On top of a vertical 60 mm spindle sit a taper roller bearing and, above it, an M60 lock nut that sets the preload. I need the ring that goes between them and also gives the grease seal something to run on.

Heights are from the upper face of the bearing's inner ring:
- the ring may touch the bearing only inside diameter 66
- the seal, for a 70 shaft, 8 wide, sits from 6 to 14
- the bearing housing's mouth is at 15, and the nut, 80 across, must stay outside it

The seal is pushed on from above, after your ring. Take 8 kN of thrust. The housing turns slowly by hand, within a quarter turn. Yearly need: 40.

The thrust passes straight through, so this is a plain turned ring with a step. It is 17 long, which puts the nut 2 outside the housing's mouth and 3 clear of the seal.

The foot is 66 across for the first 2.5, to press on the inner ring and nothing else. Above it the ring is 70 across up to 15, so the seal's whole width lies on the running surface. The last 2 taper by 1 in radius to open the lip as the seal comes down.

The bore is 60.1. It slides over the spindle and lets the ring settle square under the nut; a small chamfer breaks the bore's edge at the foot. That leaves about 490 mm² at the foot's face, and 8 kN gives 16 MPa.

304 from hollow bar is ample for that, and a seal surface must not rust.

CAD program (build123d, mm):

```python
"""Seal spacer."""

from build123d import *

BEARING_D = 60
SEAL_D = 70
SHOULDER_D = 66
SPACER_L = 17
SPACER_OUTLINE = [(SHOULDER_D / 2, 0), (SHOULDER_D / 2, 2.5), (SEAL_D / 2, 2.5), (SEAL_D / 2, SPACER_L - 2), (SEAL_D / 2 - 1, SPACER_L)]
SPACER_BORE = [(BEARING_D / 2 + 0.55, 0), (BEARING_D / 2 + 0.05, 0.5), (BEARING_D / 2 + 0.05, SPACER_L)]


def half_section(outline, room=None):
    room = room or [(0, outline[0][1]), (0, outline[-1][1])]
    with BuildSketch(Plane.XZ) as section:
        Polygon(*outline, *room[::-1], align=None)
    return section.sketch


with BuildPart() as spacer:
    revolve(half_section(SPACER_OUTLINE, SPACER_BORE), Axis.Z)

result = spacer.part
```
